The coil of a 24 V holding brake needs a bobbin that keeps its wire off the iron.

It goes into a ring-shaped pocket in the brake's yoke: 45 mm inside, 56 mm outside, 19 mm deep from the pole face, which is our datum. Nothing may stand out of that face, because the armature closes on it. The coil's two leads go out through a slot in the pocket's outer wall, 5 mm wide and 10 mm deep from the same face. The bobbin is wound outside the yoke, with 730 turns of 0.265 mm enamelled wire, then pushed in and potted. Every bit of room counts, as the coil must still open the brake at 21.6 V.

The coil takes 15.7 W and may reach 120 °C. Once potted it carries no load; the pull of the wire during winding is the worst it sees. We build 6,000 brakes a year, with one coil each.

Thin walls leave room for copper, so I mould it in glass-filled, flame-retardant PBT, which stands 120 °C and the wire's pull.

The flanges are 0.9 mm at the rim and 0.15 thicker at the root, so that the two slides that form the groove can draw out. The tube's wall is 0.8 to 1.0 mm, because the bore tapers from 45.6 to 45.2 mm to leave the core. Even the narrow end slips over the pocket's 45 mm post.

The flanges are 55.6 mm across, which leaves 0.2 mm all round for potting. The length is 18.5 mm, so on the pocket's floor it lies 0.5 mm below the pole face.

The groove is 16.4 mm long at its floor, on a diameter of 47.2 mm. Wound to 55.2 mm it offers 4 × 16.4 = 66 mm², against about 61 mm² for 730 squares of 0.29 mm, the wire with its enamel.

CAD program (FreeCAD, mm):

```python
"""Brake bobbin. z = 0 is its end near the pole face, 0.5 mm below that face; z runs into the pocket."""

import math
import FreeCAD as App
import Part
from FreeCAD import Vector

DRAFT = 1  # degrees; the bore takes 0.6 of it
BOBBIN_BORE, BOBBIN_OD, BOBBIN_LENGTH, BOBBIN_WALL, BOBBIN_FLARE, BOBBIN_R = 45.2, 55.6, 18.5, 0.9, 0.15, 0.5


def tan(degrees):
    return math.tan(math.radians(degrees))


def half_section(points):
    """The face that a round outline (diameter, z[, radius]) is revolved from."""
    corners = [Vector(p[0] / 2, 0, p[1]) for p in points]
    spots = []  # each corner's point, or the start, middle and end of its arc
    for i, corner in enumerate(corners):
        if len(points[i]) == 2:
            spots.append([corner])
            continue
        radius = points[i][2]
        back = (corners[i - 1] - corner).normalize()
        ahead = (corners[(i + 1) % len(corners)] - corner).normalize()
        half = back.getAngle(ahead) / 2
        setback = radius / math.tan(half)
        middle = corner + (back + ahead).normalize() * (radius / math.sin(half) - radius)
        spots.append([corner + back * setback, middle, corner + ahead * setback])
    edges = []
    for i, spot in enumerate(spots):
        edges.append(Part.LineSegment(spots[i - 1][-1], spot[0]).toShape())
        if len(spot) == 3:
            edges.append(Part.Arc(*spot).toShape())
    return Part.Face(Part.Wire(edges))


BOBBIN_TUBE = BOBBIN_BORE + 2 * BOBBIN_WALL + 0.2
BOBBIN_GROOVE = [
    (BOBBIN_OD, BOBBIN_WALL),
    (BOBBIN_TUBE, BOBBIN_WALL + BOBBIN_FLARE, BOBBIN_R),
    (BOBBIN_TUBE, BOBBIN_LENGTH - BOBBIN_WALL - BOBBIN_FLARE, BOBBIN_R),
    (BOBBIN_OD, BOBBIN_LENGTH - BOBBIN_WALL),
]
BOBBIN_HOLE = [(BOBBIN_BORE, BOBBIN_LENGTH), (BOBBIN_BORE + 2 * BOBBIN_LENGTH * tan(0.6 * DRAFT), 0)]

bobbin = half_section([(BOBBIN_OD, 0), *BOBBIN_GROOVE, (BOBBIN_OD, BOBBIN_LENGTH), *BOBBIN_HOLE]).revolve(
    Vector(0, 0, 0), Vector(0, 0, 1), 360
)

result = bobbin
Part.show(result)
```
